- This conductor brings the sputter power to a magnetron's live cathode: 1.3 A DC at 600 V, or up to 8 A at 13.56 MHz.
- Datum: the end face of the boss on the cathode's steel yoke, z 0, with z away from the yoke.
- Boss: 10 across, with an M4 thread 6.5 deep on its axis.
- An insulating passage of 6.2 bore surrounds the conductor and ends at z 42.
- A copper strap, 1 thick with a 3.4 mm hole, lies square across the axis with its near face at z 45. It must come off for service.
- Surroundings: high vacuum with some argon; the cathode is water-cooled.
- No outside force acts beyond the tightening of the joints.
- Two go into each machine, 60 a year.

Oxygen-free copper conducts well and is clean in vacuum. The part is round but for two flats and a vent, so it is turned from half-hard bar.

At 13.56 MHz the current keeps to a skin of about 0.018 mm, so circumference counts, not section. I use nearly all of the 6.2 passage: 6 mm, with 0.1 left all round. Over 45 mm that gives 1.7e-8 x 0.045 / (π x 0.006 x 1.8e-5) = 2.3 milliohm, and 8 A warms it by 0.15 W.

An M4 end screws into the yoke. Behind the thread is a neck 3 across and 1.2 long, so the 6 mm shoulder pulls flat onto the boss. The current passes through that face and doesn't depend on the thread alone.

Without a vent the shoulder shuts air into the blind M4 hole, and that air leaks slowly into the vacuum. So a 1 mm hole runs 7.5 deep on the axis from the M4 tip and meets a 1 mm cross hole 2 mm behind the shoulder. From there the air leaves along the 0.1 gap round the stud.

The far end stands 3 mm out of the passage, where the strap lies on it. An M3 thread 6 deep takes the strap's screw and leaves 1.5 mm of copper round it.

A stud that is round all over gives a spanner no hold: it can't be tightened onto the boss without marring it, and loosening the strap's screw can unscrew it from the yoke. So the 3 mm that stand out of the passage have two flats, 5 across, for a spanner. They leave 1 mm of copper beside the M3 thread, where the round has 1.5.

The housing round the strap leaves the spanner's handle no room, so the stud is tightened before the insulator goes on, to 0.6 N m. The strap's screw gets only 0.3 N m and so comes loose first. At 0.6 N m the stud pulls with about 0.6 / (0.2 x 0.004) = 750 N. That is 120 MPa in the vented neck, or about 160 MPa with the twist; half-hard copper yields at about 200 MPa.

The model, in OpenSCAD:

```openscad
// Power stud. Here z 0 is the target's seat on the cathode's front and z points toward the target,
// against the brief's z: the boss's face lies at -29 and the strap's near face at -74.

$fn = 96;

PITCH = 0.5;
CORE = 2.5;  // tapping drill
CATHODE_H = 18;
YOKE_T = 5;
INSULATOR_T = 12;
HEAD_BASE_T = 17;
INSULATOR_Z = -CATHODE_H - YOKE_T - INSULATOR_T;
HEAD_BACK = INSULATOR_Z - HEAD_BASE_T;
STUD_END = HEAD_BACK - 22;
FLATS = 5;  // across, on the length outside the passage
FLATS_H = 3;
VENT_D = 1;
VENT_BACK = 2;  // the cross hole, behind the shoulder
eps = 0.01;

// Blind thread from z0 up to z1, with the core hole two pitches deeper.
module tapped(size, z0, z1) {
    translate([0, 0, z0 - eps])
        cylinder(d = size, h = z1 - z0 + eps);
    translate([0, 0, z1 - eps])
        cylinder(d = CORE, h = 2 * PITCH + eps);
}

// Revolves [diameter, height] points.
module turned(profile) {
    rotate_extrude()
        polygon([for (p = profile) [p[0] / 2, p[1]]]);
}

seat = -CATHODE_H - YOKE_T - 6;

difference() {
    turned([
        [0, STUD_END], [6, STUD_END], [6, seat], [3, seat],
        [3, seat + 1.2], [4, seat + 1.2], [4, seat + 5],
        [3, seat + 5.5], [0, seat + 5.5]
    ]);
    tapped(3, STUD_END, STUD_END + 6);

    // Vent for the yoke's blind hole: from the M4 tip down the axis, then out to the side.
    translate([0, 0, seat - VENT_BACK]) {
        cylinder(d = VENT_D, h = VENT_BACK + 5.5 + eps);
        rotate([0, 90, 0])
            cylinder(d = VENT_D, h = 4);
    }

    // Two flats for a spanner.
    for (side = [-1, 1])
        translate([side * (FLATS / 2 + 2), 0, STUD_END])
            cube([4, 8, 2 * FLATS_H], center = true);
}
```
